We need 10,000 covers a year to close the round, 32.6 mm opening at the back of a 40 mm square servo motor and keep dust out. The shaft's end turns at up to 4,500 rpm and stands 1.7 mm out of the opening's face; four M2 tapped holes lie at ±11.3 mm across and ±17.7 mm up from the shaft axis, and a 33 × 1 mm O-ring goes round the opening. The motor's two upper corners are cut away beyond 13.4 mm across and 9.3 mm up from the axis, except within a 19.2 mm radius of it, and the lower two are rounded to 5 mm; the cover follows that outline. A connector overhangs the top edge, so nothing may rise more than 20 mm above the axis, and the room behind the face is 19 mm.

Only the shaft's end needs depth, so the cover has a 2 mm rim for the screws and a raised crown of 3.8 mm in all. The hollow inside is 2.5 mm deep, which leaves 0.8 mm to the turning shaft and a 1.3 mm wall behind it.

I die-cast it in A380. Everything draws in one direction: the rim has 3 degrees of draft and the crown 10, so two die halves without slides are enough, and only the screw holes are drilled.

A lip 1.2 mm high and 32.4 mm across finds the opening with 0.1 mm to spare all round. The O-ring lies outside the lip in a cast groove 0.75 mm deep, which squeezes the 1 mm cord by a quarter. The crown is cut back round the two lower screws so that their heads sit on the flat rim.

The model, in CadQuery:

```python
"""Rear cover."""

from math import atan2, cos, radians, sin, sqrt, tan
import cadquery as cq

FRAME = 40
HALF = FRAME / 2
DRAFT, CORE_DRAFT = 1.5, 3
EDGE_R = 0.7
LEAD_IN = 0.3
NOTCH, NOTCH_R = 13.4, 0.9
LEDGE = 9.3
BELL_ROUND_R = 19.2
BELL_CORNER_R = 5
COVER_RIM_T, COVER_T, COVER_DRAFT = 2, 3.8, 10
CROWN_R, CROWN_HALF, CROWN_LEDGE, CROWN_DROP = 18.3, 18.6, 7.6, 16.8
M2_CLEAR = 2.4
M2_COUNTERBORE = 4.2
COVER_SCREW_X, COVER_SCREW_Y = 11.3, 17.7
LIP_D, LIP_BORE, LIP_H, COVER_WALL = 32.4, 29.4, 1.2, 1.3
COVER_GROOVE_D, COVER_GROOVE_DEPTH = 35.8, 0.75


def slope(angle):
    return tan(radians(angle))


def corners(x, y):
    return [(-x, y), (x, y), (x, -y), (-x, -y)]


def crown_form():
    """The crown over the shaft's tail, cut back round the lower screws."""
    plane = cq.Workplane("XY", origin=(0, 0, -COVER_RIM_T))
    height = COVER_T - COVER_RIM_T
    outline = cq.Sketch().rect(2 * CROWN_HALF, CROWN_LEDGE + CROWN_DROP).vertices().fillet(1)
    block = (
        cq.Workplane("XY", origin=(0, (CROWN_LEDGE - CROWN_DROP) / 2, -COVER_RIM_T))
        .placeSketch(outline)
        .extrude(-height, taper=COVER_DRAFT)
    )
    dome = plane.circle(CROWN_R).extrude(-height, taper=COVER_DRAFT)
    crown = block.union(dome)
    for x, y in corners(COVER_SCREW_X, COVER_SCREW_Y)[2:]:
        relief = (
            cq.Workplane("XY", origin=(x, y, -COVER_RIM_T))
            .circle(M2_COUNTERBORE / 2)
            .extrude(-height, taper=-COVER_DRAFT)
        )
        crown = crown.cut(relief)
    return crown


def rim_form():
    """The rim: a square body below the ledge, a round and a tongue between the notches above it."""
    side = [(HALF, -HALF), (HALF, LEDGE - (HALF - NOTCH) * slope(DRAFT)), (NOTCH, LEDGE)]
    outline = (
        cq.Sketch()
        .polygon([*side, *[(-x, y) for x, y in side[::-1]], side[0]])
        .vertices(">>Y[-2]")
        .fillet(EDGE_R)
        .reset()
        .vertices("<Y")
        .fillet(BELL_CORNER_R)
    )
    body = cq.Workplane("XY").placeSketch(outline).extrude(-COVER_RIM_T, taper=CORE_DRAFT)

    # Centre of the notch fillet, and where it meets the round
    notch_x = NOTCH + NOTCH_R
    notch_y = sqrt((BELL_ROUND_R + NOTCH_R) ** 2 - notch_x**2)
    angle = atan2(notch_y, notch_x)
    meet_x, meet_y = BELL_ROUND_R * cos(angle), BELL_ROUND_R * sin(angle)
    tongue = (
        cq.Workplane("XY")
        .moveTo(-NOTCH + EDGE_R, HALF)
        .lineTo(NOTCH - EDGE_R, HALF)
        .tangentArcPoint((NOTCH, HALF - EDGE_R), relative=False)
        .lineTo(NOTCH, notch_y)
        .tangentArcPoint((meet_x, meet_y), relative=False)
        .threePointArc((BELL_ROUND_R * cos(angle / 2), BELL_ROUND_R * sin(angle / 2)), (BELL_ROUND_R, 0))
        .lineTo(-BELL_ROUND_R, 0)
        .threePointArc((-BELL_ROUND_R * cos(angle / 2), BELL_ROUND_R * sin(angle / 2)), (-meet_x, meet_y))
        .tangentArcPoint((-NOTCH, notch_y), relative=False)
        .lineTo(-NOTCH, HALF - EDGE_R)
        .tangentArcPoint((-NOTCH + EDGE_R, HALF), relative=False)
        .close()
        .extrude(-COVER_RIM_T, taper=CORE_DRAFT)
    )
    return body.union(tongue)


def cover_form():
    """The rear cover as cast."""
    # Pilot lip, O-ring groove and hollow
    groove = cq.Workplane("XY").circle(COVER_GROOVE_D / 2).extrude(-COVER_GROOVE_DEPTH, taper=COVER_DRAFT)
    lip = (
        cq.Workplane("XZ")
        .polyline([
            (0, -COVER_GROOVE_DEPTH),
            (LIP_D / 2 + COVER_GROOVE_DEPTH * slope(CORE_DRAFT), -COVER_GROOVE_DEPTH),
            (LIP_D / 2 - (LIP_H - LEAD_IN) * slope(CORE_DRAFT), LIP_H - LEAD_IN),
            (LIP_D / 2 - LEAD_IN, LIP_H),
            (0, LIP_H),
        ])
        .close()
        .revolve(360, (0, 0, 0), (0, 1, 0))
    )
    hollow = (
        cq.Workplane("XY", origin=(0, 0, LIP_H))
        .circle(LIP_BORE / 2)
        .extrude(-(LIP_H + COVER_T - COVER_WALL), taper=COVER_DRAFT)
        .faces("<Z")
        .edges()
        .fillet(0.8)
    )
    return rim_form().union(crown_form()).cut(groove).union(lip).cut(hollow)


screws = (
    cq.Workplane("XY")
    .pushPoints(corners(COVER_SCREW_X, COVER_SCREW_Y))
    .circle(M2_CLEAR / 2)
    .extrude(-(COVER_RIM_T + 0.1))
)

result = cover_form().cut(screws)
```
